Wanted: a finger hold for the tip of a small hand lever. The lever is a 12 mm thick stainless casting with a closed eye running through its thickness, 8.6 mm wide and 8 mm high, with rounded corners and about 2 mm of wall between it and the lever's back. The hold is fitted through that eye after the lever is finished, must not come off in use, and has to fold down against the lever's back when let go.

A gloved finger needs 25 mm of clear opening and pulls with up to 150 N. The hold should swing and turn freely, so that it lines up with the pull. It lives outdoors in salt air and is washed with caustic. We need 10,000 a year, and they should cost very little.

A closed eye rules out a solid ring unless it is welded in place. A close-wound coil, like a key ring, is wound in through the eye and then holds itself, with no joint to make.

It is 36 mm outside in 2.4 mm wire, which leaves 31.2 mm inside for the finger and the eye's outer wall. The wall takes about 2 mm and the ring's curve across the 12 mm lever another 1.2 mm, so the finger has about 28 mm. There are 2.75 turns at a pitch of 2.5 mm, just over the wire size, so the turns lie close. Where three wires lie side by side they measure 7.4 mm, and the 8.6 by 8 mm eye lets them run round.

The coil's ends are free, so it is weaker than closed rings. However it turns, at least four half turns share the pull, at most 150 / 4 = 37.5 N each. Midway between eye and finger each sees up to 37.5 × 16.8 = 630 N·mm, or about 460 MPa in bending. That is low for spring wire, though a pull test should show how far the free ends open.

Stainless spring steel 301 springs back after being wound on. It needs no coating, though it may stain in salt air. A wire former coils and cuts it in one go.

CAD program (CadQuery, mm):

```python
"""Pull ring."""

import math

import cadquery as cq

RING_D, RING_WIRE, RING_PITCH, RING_TURNS = 36, 2.4, 2.5, 2.75
RING_R = (RING_D - RING_WIRE) / 2

height = RING_PITCH * RING_TURNS
coil = cq.Workplane(
    obj=cq.Wire.makeHelix(
        RING_PITCH, height, RING_R, center=cq.Vector(0, 0, -height / 2)
    )
)

# The wire's section stands square to the start of the coil
section = cq.Plane(
    origin=(RING_R, 0, -height / 2),
    xDir=(1, 0, 0),
    normal=(0, 2 * math.pi * RING_R, RING_PITCH),
)
ring = cq.Workplane(section).circle(RING_WIRE / 2).sweep(coil, isFrenet=True)

result = ring
```
